The left air intake of our toy jet is a solid grey moulding, and needs a dark front so that it looks open. This piece covers the part below the body's seam; another dark piece, 7.4 mm wide at the seam and 0.2 mm thick, covers the part above.

Measure from the aircraft's centre plane and, down the slope, from the seam. The upper piece is centred 17.5 mm out. The flat to be covered runs from 13.4 to 21.4 mm out at the seam. Its inner edge moves outward to 14.5 mm at 11 mm down; the outer edge stays put. The flat is at least 15 mm long, and the dark should reach 10 mm down but leave a grey lip below. The two flats meet at an angle of about 20 degrees.

A child applies it without liquid glue. It sees fingers, sun and 60 °C. We need 100,000 a year.

A flat dark patch needs no moulding of its own. Black self-adhesive PET film, 0.2 mm thick, is die-cut to shape and pressed on by the child.

The piece ends at the seam, because the two flats meet at an angle and film carried over that corner would lift. Its seam edge is 7.4 mm wide and square-cornered, to match the piece above.

From there it runs 10.8 mm down the slope. The inner side tapers by 1.6 mm, since the flat's inner edge moves outward: the film ends 15.4 mm from the centre plane, where the flat begins at 14.5 mm. The outer side stays straight at 21.2 mm, just inside the flat's edge. The taper makes the piece handed.

The two lower corners are rounded to 0.9 mm, so that a fingernail does not catch a sharp point.

The model, in CadQuery:

```python
"""Left intake face.

The seam edge lies on x = 0, and x runs down the slope. y = 0 is 17.5 mm out from the aircraft's
centre plane, and +y points outward. The sticky side is z = 0.
"""

import cadquery as cq

FILM_T = 0.2
FILM_W = 7.4
FILM_TAPER = 1.6
FILM_DOWN = 10.8
FILM_R = 0.9


def film_corners(length, left=0, right=0):
    """x runs away from the seam; one side or the other narrows toward the far end."""
    half = FILM_W / 2
    return [(0, -half), (length, left - half), (length, half - right), (0, half)]


corners = film_corners(FILM_DOWN, left=FILM_TAPER)

piece = (
    cq.Workplane("XY")
    .polyline(corners)
    .close()
    .extrude(FILM_T)
    .edges("|Z")
    .edges(">X")
    .fillet(FILM_R)
)

result = piece
```
